A toy quadcopter's propeller is carried by an upright shaft in two plain bushes, with a gear pressed on below. Design the shaft. Datum: the lower face of the lower bush, upward positive.

- Bushes: bronze, 2 mm bore, at 0 to 2.5 mm and 12.6 to 15.6 mm.
- The bearing tube ends at 21.5 mm. A 0.3 mm washer lies on it and another under the lower bush. Total end play: 0.3 mm.
- Gear: hub top at -0.4 mm, blind bore of 1.61 mm, floor at -3.1 mm; it is pressed on from below.
- Propeller: hexagon socket 2.86 mm across flats, with its ceiling at 28.3 mm. An M1.6 x 4 screw from above passes 1.2 mm of plastic.
- Torque 7 mN·m at 5,150 rpm; lift 0.5 N.
- Knocks: 10 N sideways at 38.5 mm, without a lasting bend.
- The shaft is put in from above.
- Damp air.
- 400,000 a year.

The knock decides the material. From the propeller to the top of the upper bush is 22.9 mm, so 10 N gives 229 N·mm. On a 1.96 mm journal that is 229/0.74 = 310 MPa. Soft stainless steel would yield or come close to it, but hardened 420 has ample reserve, resists damp air and runs well in bronze.

At 400,000 a year the blank is extruded and headed from wire, then knurled, tapped, hardened and ground.

The hexagon is 2.8 mm across flats and 6.3 mm long. It drives the propeller, and its underside, at 22 mm, is the upper thrust face, so no collar is needed. The lower end is knurled to 1.7 mm. It is thinner than the journal, so it passes the bushes unharmed and then bites in the gear's bore.

The M1.6 thread is 3.6 mm deep, and the screw enters by 2.8 mm. The drilled hole ends inside the hexagon. In the journal it would leave a wall of only about 0.35 mm.

The model, in CadQuery:

```python
"""Rotor shaft, upright. The datum, the lower face of the lower bush, lies at z = 14.7 here."""

import math

import cadquery as cq

BORE_FLOOR = 0.8  # thickness under the gear's blind bore; the gear is pressed on until the shaft meets its floor
GEAR_HUB_Z = (10.8, 14.3)
JOURNAL_D = 1.96
KNURL_D = 1.7
SHAFT_FOOT = GEAR_HUB_Z[0] + BORE_FLOOR
SHAFT_HEX, SHAFT_HEAD_Z, SHAFT_TOP = 2.8, 36.7, 43  # the washers leave 0.3 of end play
PROP_SCREW = (1.6, 4, 3.2, 1.3)
SHAFT_TAP_DEPTH, SHAFT_DRILL_DEPTH = 3.6, 4.8


def spun(profile):
    """A round solid about an upright axis from (radius, z) points."""
    points = [(0, profile[0][1]), *(p for p in profile if p[0]), (0, profile[-1][1])]
    return cq.Workplane("XZ").polyline(points).close().revolve(360, (0, 0, 0), (0, 1, 0))


r = KNURL_D / 2
shaft = spun([
    (r - 0.15, SHAFT_FOOT),
    (r, SHAFT_FOOT + 0.3),
    (r, GEAR_HUB_Z[1]),
    (JOURNAL_D / 2, GEAR_HUB_Z[1] + 0.2),
    (JOURNAL_D / 2, SHAFT_HEAD_Z),
])
head = (
    cq.Workplane("XY", origin=(0, 0, SHAFT_HEAD_Z))
    .polygon(6, SHAFT_HEX / math.cos(math.pi / 6))
    .extrude(SHAFT_TOP - SHAFT_HEAD_Z)
)

core = PROP_SCREW[0] / 2 - 0.175
tapped, drilled = SHAFT_TOP - SHAFT_TAP_DEPTH, SHAFT_TOP - SHAFT_DRILL_DEPTH
bore = spun([
    (PROP_SCREW[0] / 2, SHAFT_TOP),
    (PROP_SCREW[0] / 2, tapped),
    (core, tapped),
    (core, drilled),
    (0, drilled - core * 0.6),
])

result = shaft.union(head).cut(bore)
```
